Tail fin blade for a robotic fish that sprints at about 1.7 m/s. Distances are aft of the tail's pivot axis, and above or below the middle.
- The tail swings 19.5° each way at 3.5 Hz. The middle of the trailing edge should sweep about 180 mm.
- The blade must yield to the water and spring back, with no hinge to wear.
- Torque about the pivot: 30 N m at each beat, 75 N m at rare peaks.
- Two root plates clamp it with M5 bolts at 68 mm (±45) and 98 mm (±36), and 3 mm dowels at 83 mm (±40). They are also bonded to it, out to their trailing edge, which runs from 128 mm at the middle to 170 mm at ±173. The blade bends from there near the middle; beyond ±55 the plates thin from 5.5 mm to 0.8 mm at their horns, which bend with it.
- The arm's tongue lies in the blade's plane. It is 25 mm high as far as 56 mm, tapers to 12 mm at 75 mm, and ends at 105 mm.
- A stiffening strip, 0.8 mm thick, is bonded along the middle of each face.
- The carrying case allows a span of 450 mm.
- Chlorinated water; two a year.

The blade has to be its own spring, so I want a sheet that bends far and recovers. Glass-epoxy board does, costs little, and is routed to shape without tooling. Steel of the same flexibility would be thin and easily creased.

At 1.6 mm thick I estimate 65 MPa in a sprint, where the wet sheet endures about 100. The rare peak brings about 165 MPa against a strength of 400. Both figures need a test.

The middle of the trailing edge lies 275 mm aft, so the sweep is 2 × 275 × sin 19.5° = 183 mm before the blade bends. The outline is a crescent of 390 mm span, with its tips swept back to 325 mm.

A notch follows the arm's tongue with 0.4 mm of play, and its inner corners have a 2 mm radius so that no crack starts there. The bolt holes are 5.3 mm and the dowel holes 3.2 mm.

The part in build123d (millimetres):

```python
"""Fin. x runs forward, with the tail's pivot axis at x = 20; y runs up from the middle."""

from build123d import *

AXIS_Z = 195
NECK_Z, TONGUE_X, TONGUE_Z, TONGUE_PLAY = 12.5, -85, 6, 0.4
TONGUE_SHOULDER_X, TONGUE_WAIST_X = -36, -55  # the tongue keeps its full height as far as the first, then narrows up to the second
NECK_X = -20
FIN_T = 1.6
FIN_ROOT, FIN_CROWN, FIN_TIP, FIN_EDGE_X = (-21, 16), (-255, AXIS_Z), (-305, 187), -255
FIN_LEAD = ((-150, 173), (-65, 105), FIN_ROOT)  # tangent arcs from the crown forward
FIN_TRAIL = ((-252, 70), (FIN_TIP[0] + 1, FIN_TIP[1] - 4))  # tangent arcs from the middle outward
FIN_BOLTS = ((-48, 45), (-78, 36))
FIN_DOWELS = (-63, 40)
FIN_HOLE = 5.3
FIN_DOWEL_HOLE = 3.2


def outline(points, plane=Plane.XZ):
    """A closed polygon on a plane."""
    return plane * Face(Wire.make_polygon([Vector(*p) for p in points]))


def tongue(play=0):
    """Half of the tail arm's tongue, from the neck to its end."""
    return [(NECK_X, NECK_Z + play), (TONGUE_SHOULDER_X, NECK_Z + play), (TONGUE_WAIST_X, TONGUE_Z + play), (TONGUE_X - play, TONGUE_Z + play)]


def both_halves(points):
    return [*points, *[(x, -z) for x, z in reversed(points)]]


def arcs(start, way, points):
    """Arcs through the points, each tangent to the one before."""
    found = []
    for point in points:
        found.append(Edge.make_tangent_arc(start, way, point))
        start, way = found[-1] @ 1, found[-1] % 1
    return found


def leading_edge():
    return arcs(FIN_CROWN, (1, 0), FIN_LEAD)


FIN_BOLT_PLACES = both_halves(FIN_BOLTS)

with BuildPart() as fin:
    with BuildSketch() as blade:
        with BuildLine():
            add(leading_edge() + arcs(FIN_CROWN, (-1, 0), [FIN_TIP]) + arcs((FIN_EDGE_X, 0), (0.15, 1), FIN_TRAIL))
            Line(FIN_TIP, FIN_TRAIL[-1])
            Line(FIN_ROOT, (FIN_ROOT[0], 0))
            mirror(about=Plane.XZ)
        make_face()
        add(outline(both_halves(tongue(TONGUE_PLAY)), Plane.XY), mode=Mode.SUBTRACT)
        fillet([v for v in blade.vertices() if abs(v.X - TONGUE_X + TONGUE_PLAY) < 0.01], 2)
        with Locations(*FIN_BOLT_PLACES):
            Circle(FIN_HOLE / 2, mode=Mode.SUBTRACT)
        with Locations(*both_halves([FIN_DOWELS])):
            Circle(FIN_DOWEL_HOLE / 2, mode=Mode.SUBTRACT)
    extrude(amount=FIN_T)

result = fin.part
```
